The cabin of a frame-steered drilling rig reaches back past the steering hinge, so its two rear rubber mounts need bearers that stick out behind the front frame.

Take the rear face of the frame's rear step bracket as datum:
- Two upright brackets, 9.5 mm thick, start at 0 and 375 mm forward. Both may be slotted from the top, up to 150 mm deep.
- The mount's centre is 575 mm behind the datum.
- A 12.7 mm deck plate lies on the bearer's level top edge, is welded to it, and carries the mount, 60 mm to one side of the bearer.
- Load at the mount: 8 kN down, on rough ground.

One left and one right, 120 a year.

This is a cantilever held at two points, and a plate on edge does that with little weight. It is laser-cut from 15.9 mm S355, 1,025 mm long, and hangs in slots in both brackets, so the slots set its height and keep it upright before welding. They don't hold it endwise, and its centre of gravity lies 39 mm behind the rear bracket, so it would tip backward: set its length and clamp its front end down until it is tacked.

The moment is greatest at the rear bracket: 8 kN × 575 mm = 4.6 kNm. There the plate is 140 mm deep, with a modulus of 15.9 × 140²/6 = 51,900 mm³, so it sees 89 MPa even without the deck's help. The deck plate works as its top flange and takes the twist from the mount's 60 mm offset.

Towards the tip the moment fades, so the lower edge rises until 50 mm of depth is left. The plate ends 45 mm beyond the mount's centre and 20 mm ahead of the front bracket, to leave room for welds.

The part in CadQuery (millimetres):

```python
"""Cabin arm."""

import cadquery as cq

T16 = 15.88

FRONT_START = 2400
CABIN_DECK = 940
REAR_MOUNT_Y = 1850
CABIN_ARM_DEPTH = 140
STEP_YS = (2425, 2800)


def make_cabin_arm():
    """It hangs in the slots of both step brackets, and reaches back beside the hinge to a rear mount.

    x runs forward, with the rear bracket's rear face (the datum) at 2425; y runs up, with the level top edge at 940.
    """
    tip, root, low = REAR_MOUNT_Y - 45, STEP_YS[1] + 30, CABIN_DECK - CABIN_ARM_DEPTH
    heel, knee, toe = (tip, CABIN_DECK - 50), (FRONT_START - 50, low), (root, low)
    arm = (
        cq.Workplane("XY")
        .polyline([(tip, CABIN_DECK), heel, knee, toe, (root, CABIN_DECK)])
        .close()
        .extrude(T16 / 2, both=True)
    )
    for (x, y), radius in ((heel, 15), (knee, 200), (toe, 10)):
        arm = arm.edges(cq.selectors.NearestToPointSelector((x, y, 0))).fillet(radius)
    return arm


result = make_cabin_arm()
```
